- A dark trim piece that gives texture to the smooth left shoulder of a robotic mower's top cover, beside the camera opening.
- Datum: middle of the mower, rear axle at y 0, nose toward −y, z from the lawn.
- The shoulder it lies on is curved. Height at the middle line, and fall at x 125 (growing with x²): y −360: 199, 12; y −340: 208, 11; y −300: 223, 10; y −250: 237, 9; y −200: 245, 8.
- Free patch: from x 80 (a raised step) to the cover's edge (x 126 at y −338, x 121 at y −240), y −365 to −230, with the outer front corner rounded off.
- Rain must not get through the cover, so the surface beneath stays unpierced.
- Twigs brush over it; it sees sun and the garden hose.
- 100,000 a year.

With no holes allowed in the cover, the insert is bonded, so its underside follows the shoulder's curve at 0.08 mm, the room for the adhesive. A flat sheet would not follow a surface that curves both ways, so the piece is moulded to shape, in PC for toughness in a thin section. It must be a UV-stabilised grade, which the model doesn't yet specify, since plain PC yellows and turns brittle in the sun.

Its five-sided outline stays inside the patch: 3 mm from the step and about 3 mm from the cover's edge. The top stands 1.8 mm above the shoulder.

The texture is a row of slanting grooves, 1.8 mm wide and about 5 mm apart, crossed by one long groove 2.4 mm wide. All are 0.6 mm deep, which leaves 1.1 mm of plastic beneath them.

With upright walls, the piece would cling to the grooved half of its mould. So the grooves' walls and the outer edge have 3° of draft: toward the top, the grooves widen by about 0.03 mm a side and the outline narrows by about 0.1 mm a side. The draft follows the shoulder's slope, so each groove keeps its width from end to end.

CAD program (FreeCAD, mm):

```python
"""Left insert."""

import math
import FreeCAD as App
import Part
from FreeCAD import Vector

DECK_HALF = 125
DECK_ROWS = (
    (-440, 146, 14), (-385, 184, 13), (-360, 199, 12), (-340, 208, 11), (-300, 223, 10),
    (-250, 237, 9), (-200, 245, 8), (-150, 249, 8), (-80, 250, 8), (0, 250, 8),
    (60, 248, 8), (100, 242, 8), (130, 231, 8), (190, 197, 8),
)
INSERT_OUTLINE = ((83, -357), (121, -349), (123, -335), (118, -240), (83, -268))
INSERT_T, INSERT_RIB_PITCH, INSERT_GROOVE_X, INSERT_DRAFT = 1.8, 5, 108, 3


def outline(points):
    return Part.makePolygon(points + points[:1])


def eased(rows, step):
    """Rows at even steps of their first column, on curves that pass through the given ones and never overshoot them."""
    gaps = [b[0] - a[0] for a, b in zip(rows, rows[1:])]
    rates = [[(v - u) / h for u, v in zip(a, b)] for a, b, h in zip(rows, rows[1:], gaps)]
    slopes = [rates[0], *([2 * p * q / (p + q) if p * q > 0 else 0 for p, q in zip(a, b)] for a, b in zip(rates, rates[1:])), rates[-1]]
    count, out = round(sum(gaps) / step), []
    for i in range(count + 1):
        y = rows[0][0] + i * sum(gaps) / count
        k = min(sum(row[0] <= y for row in rows) - 1, len(gaps) - 1)
        t, h = (y - rows[k][0]) / gaps[k], gaps[k]
        out.append([(1 + 2 * t) * (1 - t) ** 2 * a + t * (1 - t) ** 2 * h * p + t * t * (3 - 2 * t) * b + t * t * (t - 1) * h * q
                    for a, b, p, q in zip(rows[k], rows[k + 1], slopes[k], slopes[k + 1])])
    return out


def deck_rows(drop):
    rows = eased(DECK_ROWS, 30)
    for k, (y, deck, fall) in enumerate(rows):
        a, b = rows[max(k - 1, 0)], rows[min(k + 1, len(rows) - 1)]
        deck_drop = drop * math.hypot(1, (b[1] - a[1]) / (b[0] - a[0]))
        yield y, deck - deck_drop, fall / DECK_HALF**2


def deck_loft(drop, edge=170):
    """All that lies under the dark top's shoulders, that far down."""
    sections = []
    for y, z, k in deck_rows(drop):
        right, left = Vector(edge, y, z - k * edge**2), Vector(-edge, y, z - k * edge**2)
        right_foot, left_foot = Vector(edge, y, 90), Vector(-edge, y, 90)
        top = Part.BezierCurve()
        top.setPoles([right, Vector(0, y, z + k * edge**2), left])
        sections.append(Part.Wire([
            Part.makeLine(right_foot, right),
            top.toShape(),
            Part.makeLine(left, left_foot),
            Part.makeLine(left_foot, right_foot),
        ]))
    return Part.makeLoft(sections, True, False, False, 8)


def drafted_groove(a, b, width, rise):
    """A groove that follows the shoulder from spot to spot. It is that wide at that rise over the shoulder, and widens upward by the draft."""
    rows, slope = eased(DECK_ROWS, 1), math.tan(math.radians(INSERT_DRAFT))
    along, sections = (b - a).normalize(), []
    aside = Vector(-along.y, along.x, 0)
    for k in range(5):
        point = a + (b - a) * (k / 4)
        _, deck, fall = rows[round(point.y - rows[0][0])]
        base = point + Vector(0, 0, deck - fall * (point.x / DECK_HALF) ** 2 + rise)
        tilt = slope * ((k == 4) - (k == 0))  # the ends have draft too
        sections.append(outline([base + aside * (side * (width / 2 + up * slope)) + along * (up * tilt) + Vector(0, 0, up)
                                 for side, up in ((-1, -2), (1, -2), (1, 4), (-1, 4))]))
    return Part.makeLoft(sections, True, True)


def make_left_insert():
    floor, corners = INSERT_T - 0.6, [Vector(x, y, 0) for x, y in INSERT_OUTLINE]

    ribs = [drafted_groove(Vector(68.5, y + 24.6, 0), Vector(131.5, y - 24.6, 0), 1.8, floor)
            for y in (-372 + k * INSERT_RIB_PITCH * 1.25 for k in range(25))]
    grooves = drafted_groove(Vector(INSERT_GROOVE_X + 1.5, -360, 0), Vector(INSERT_GROOVE_X - 1.5, -276, 0), 2.4, floor)
    grooves = grooves.multiFuse(ribs).cut(deck_loft(0.6 - INSERT_T))

    blank = Part.Face(outline([Vector(x, y, 170) for x, y in INSERT_OUTLINE])).extrude(Vector(0, 0, 90))
    piece = deck_loft(-INSERT_T).common(blank).cut(deck_loft(-0.08))
    for a, b in zip(corners, corners[1:] + corners[:1]):  # trims the outer edge to its draft, which starts below the underside
        along = (b - a).normalize()
        out = Vector(along.y, -along.x, 0) * 0.5
        piece = piece.cut(drafted_groove(a - along * 2 + out, b + along * 2 + out, 1, -1))
    return piece.cut(grooves)


result = make_left_insert()
Part.show(result)
```
